Inside a flat vacuum chamber, something has to keep lid and bottom plate apart. Both are aluminium, 5 mm thick, with a 40 mm gap between their faces. The supports stand on a grid of at most 133 × 163 mm, with one place left out under a pipe. Valves that snap into the bottom plate, 22 mm across, come no nearer than 66 mm from a support's middle. The chamber works at 0.2 bar below the air outside and is switched many times an hour. Each support is fixed to the lid before the bottom plate goes on, so nobody reaches it afterwards. Air must pass round it freely. We use 10,400 a year, so keep it simple.

At this number the cheapest piece is a slice of bar. It is 6061-T6, so that it can be welded to the aluminium lid, and sawn to 40 mm with no further work. The bottom plate only rests on it, because the vacuum pushes the two together.

The load is small: 133 × 163 mm × 0.02 MPa = 434 N, or 0.45 MPa on the section, and about half as much again beside the place left out. Strength would allow a far thinner rod. I take 35 mm for other reasons. It stands square by itself while it is welded, it gives a weld 110 mm long round its foot, and it doesn't dent the 5 mm plate.

Width also shortens the free span of the lid to 128 mm along the grid's longer side. On mere points the lid would sag by about 0.07 mm in the middle between four of them, away from the pipe; on these bosses it sags less. Some 38 mm stay open between boss and valve for the air.

The model, in FreeCAD:

```python
"""Chamber boss."""

import FreeCAD as App
import Part
from FreeCAD import Vector

FRAME_TUBE = 40
BOSS_D = 35
d = BOSS_D
length = FRAME_TUBE

result = Part.makeCylinder(d / 2, length)
Part.show(result)
```
